A panel transfer table has a fence that is shifted now and then, so the cable of its sensor needs spare length. This part keeps the spare loop off the floor and away from the rollers.

- It sits on the inner face of an upright aluminium side beam. The beam has two horizontal 8 mm T-slots for M6 nuts, 180 mm apart.
- It carries a bought steel pin, 12 mm in diameter and 120 mm long. The pin lies parallel to the slots, midway between them, with 100 mm standing free.
- The cable is 8 mm thick and must pass between pin and beam.
- An 8 mm plate that holds the fence lies on the same face of the beam, behind the pin. It runs from 10 mm along the pin's free length to past its tip, and reaches up from the pin's mid-height.
- Load: about 1 kg of cable, and now and then a hand's pull of 100 N at the pin's tip.
- Indoors, wood dust.
- 60 a year.

The job is to hold a pin firmly at a distance from a beam, so a plain block will do. I saw it from 40 x 40 mm bright S235 square bar, 210 mm long, which runs 15 mm past each screw.

Two 6.6 mm holes, 180 mm apart, go through the 40 mm depth for M6 x 50 mm screws, with 3 mm washers, into slot nuts. The pin's hole is reamed to 12 mm across the 40 mm width. The pin is pressed in 20 mm, which leaves the wanted 100 mm free, and the open far end of the hole lets it be driven out again.

The hole lies 5 mm off the middle, away from the beam. That puts 19 mm between pin and beam. The fence's plate takes 8 mm of it, and the 11 mm left lets the 8 mm cable pass. A bar only 30 mm deep would leave 6 mm there, which is 2 mm too little. A 100 N pull at the tip bends the pin with 100 × 100 / 170 = 59 MPa. Drilling and reaming are done in a jig, and the bar is powder coated with the pin's hole plugged, since a coat in it would spoil the press fit.

CAD program (build123d, mm):

```python
"""Lead hanger. Lies with +y on the side beam; the spare length of the fence's leads hangs on its peg."""

from build123d import *

SIDE_SLOT_ZS = (680, 860)
LEAD_HANGER = (40, 40, 210)  # wide, deep, long; so deep that a lead passes between the peg and the fence's plate
HANGER_PEG = 12
HANGER_PEG_Y = -5
CLEAR = {4: 4.5, 5: 5.5, 6: 6.6, 8: 9, 10: 11, 12: 13.5, 16: 17.5, 20: 22}
RIGHT = (1, 0, 0)
BACK = (0, 1, 0)
FRONT = (0, -1, 0)
UP = (0, 0, 1)
UNDER = (Align.CENTER, Align.CENTER, Align.MAX)


def on(point, z=UP, x=None):
    """The place at point whose z axis, and x axis if given, point those ways."""
    return Plane(origin=point, x_dir=x or (BACK if abs(z[0]) > 0.9 else RIGHT), z_dir=z).location


def rectangle(wide, high, radius=0, at=(0, 0)):
    with BuildSketch() as shape, Locations(at):
        RectangleRounded(wide, high, radius) if radius else Rectangle(wide, high)
    return shape.sketch


def pad(sketch, start, end, mode=Mode.ADD):
    """Extrudes a sketch along z from start to end."""
    extrude(Pos(0, 0, start) * sketch, end - start, dir=UP, mode=mode)


def holes(d, points, face=UP, depth=None):
    """Holes from points on a face that looks that way, right through unless a depth is given."""
    with Locations(*[on(point, face) for point in points]):
        if depth:
            Cylinder(d / 2, depth, align=UNDER, mode=Mode.SUBTRACT)
        else:
            Hole(d / 2)


wide, deep, long = LEAD_HANGER
with BuildPart() as hanger:
    pad(rectangle(wide, deep), -long / 2, long / 2)
    holes(CLEAR[6], [(0, 0, z - sum(SIDE_SLOT_ZS) / 2) for z in SIDE_SLOT_ZS], FRONT)
    holes(HANGER_PEG, [(0, HANGER_PEG_Y, 0)], RIGHT)

result = hanger.part
```
